Two shoulder straps hold a child in an exoskeleton's harness. A short strap from each one to a buckle on the breastbone keeps them from sliding off the shoulders. Design that short strap.

Measured from the middle of the chest: each shoulder strap carries a 25 mm wide band centred at 43 mm, to which yours is sewn flat. The buckle's bar is at 17 mm, 3 mm thick, in an opening 26 mm wide, with a gap of 3.5 mm on each side of the bar. On one side the strap is stitched round the bar. On the other it is drawn through by hand to set the width, and a lip on the buckle pinches it. One design must serve both.

If a shoulder strap slips while the child hangs in the harness, it pulls with 220 N. It is close to the neck, so no raw threads. 120 a year.

Webbing 25 mm wide fits the buckle's 26 mm opening and covers the shoulder band exactly, which gives a square seam of 25 by 25 mm. At 1.5 mm thick it has 37.5 mm², so 220 N is only 6 MPa; what needs testing is the seam and, on the side set by hand, the lip's grip and the fold that backs it up.

The length follows the path. From the shoulder band's outer edge, at 55.5 mm, to the bar is 38.5 mm. The turn round the 3 mm bar takes 6.5 mm, and 65 mm comes back as a tail, the last 20 mm of it for a fold. That makes 110 mm in the flat. On one side the tail is the stitched lap; on the other it is what the hand pulls, and what can be let out for a broader chest.

The fold is there in case the lip slips: a plain end, 1.5 mm thick, runs out through the 3.5 mm gap beside the bar, and the shoulder strap is loose. So once the strap is threaded, the last 20 mm are folded over twice, 10 mm each time, away from the chest, and stitched. Three layers are 4.5 mm thick and can't pass the gap. 45 mm of tail remain, of which at most 33 mm can be let out before the fold stops it. Both sides get the same fold, so one design still serves.

Cutting by laser melts the edges shut, so they don't fray near the neck. The corners have 2 mm radii, which also helps to thread it through the buckle.

The model, in CadQuery:

```python
"""Chest strap. X runs from the shoulder band's outer edge toward the middle of the chest, Z away from the chest."""

import math
import cadquery as cq

HARNESS_Y = 43
WEBBING_W = 25
WEBBING_T = 1.5
CHEST_TAIL = 65  # in the flat, with its fold
CHEST_FOLD = 8  # the straight part of each folded layer
FOLD_PLAY = 0.01  # keeps the folded layers apart in the model
CHEST_BAR = 17
CHEST_BAR_D = 3


def k_factor(radius, t):
    return 0.38 if radius <= t else 0.43 if radius <= 3 * t else 0.5


def developed(radius, t):
    """Length of a half-turn bend in the flat."""
    return math.pi * (radius + k_factor(radius, t) * t)


# Inner radii of the bends
bar_r = CHEST_BAR_D / 2
fold_r = WEBBING_T / 2 + 2 * FOLD_PLAY
end_r = FOLD_PLAY

# Where the straights meet the bends
bar_x = HARNESS_Y + WEBBING_W / 2 - CHEST_BAR
fold_length = developed(fold_r, WEBBING_T) + developed(end_r, WEBBING_T) + 2 * CHEST_FOLD
fold_x = bar_x - (CHEST_TAIL - fold_length)
end_x = fold_x + CHEST_FOLD

# Heights of the bends' centres
bar_z = WEBBING_T + bar_r
fold_z = bar_z + bar_r + WEBBING_T + fold_r
end_z = fold_z + fold_r - end_r

# Outer radii of the bends
bar_outer = bar_r + WEBBING_T
fold_outer = fold_r + WEBBING_T
end_outer = end_r + WEBBING_T

# From a shoulder strap round one bar of the buckle, and back as a tail. Its end is folded twice
# and stitched once it is threaded, and can't run out.
result = (
    cq.Workplane("XZ")
    .moveTo(0, 0)
    .lineTo(bar_x, 0)
    .threePointArc((bar_x + bar_outer, bar_z), (bar_x, bar_z + bar_outer))
    .lineTo(fold_x, fold_z - fold_r)
    .threePointArc((fold_x - fold_r, fold_z), (fold_x, fold_z + fold_r))
    .lineTo(end_x, end_z + end_r)
    .threePointArc((end_x + end_r, end_z), (end_x, end_z - end_r))
    .lineTo(fold_x, end_z - end_r)  # the cut end, inside the fold
    .lineTo(fold_x, end_z - end_outer)
    .lineTo(end_x, end_z - end_outer)
    .threePointArc((end_x + end_outer, end_z), (end_x, end_z + end_outer))
    .lineTo(fold_x, fold_z + fold_outer)
    .threePointArc((fold_x - fold_outer, fold_z), (fold_x, fold_z - fold_outer))
    .lineTo(bar_x, bar_z + bar_r)
    .threePointArc((bar_x + bar_r, bar_z), (bar_x, bar_z - bar_r))
    .lineTo(0, WEBBING_T)
    .close()
    .extrude(WEBBING_W / 2, both=True)
    .edges("|Z")  # the corners of both cut ends
    .fillet(2)
)
```
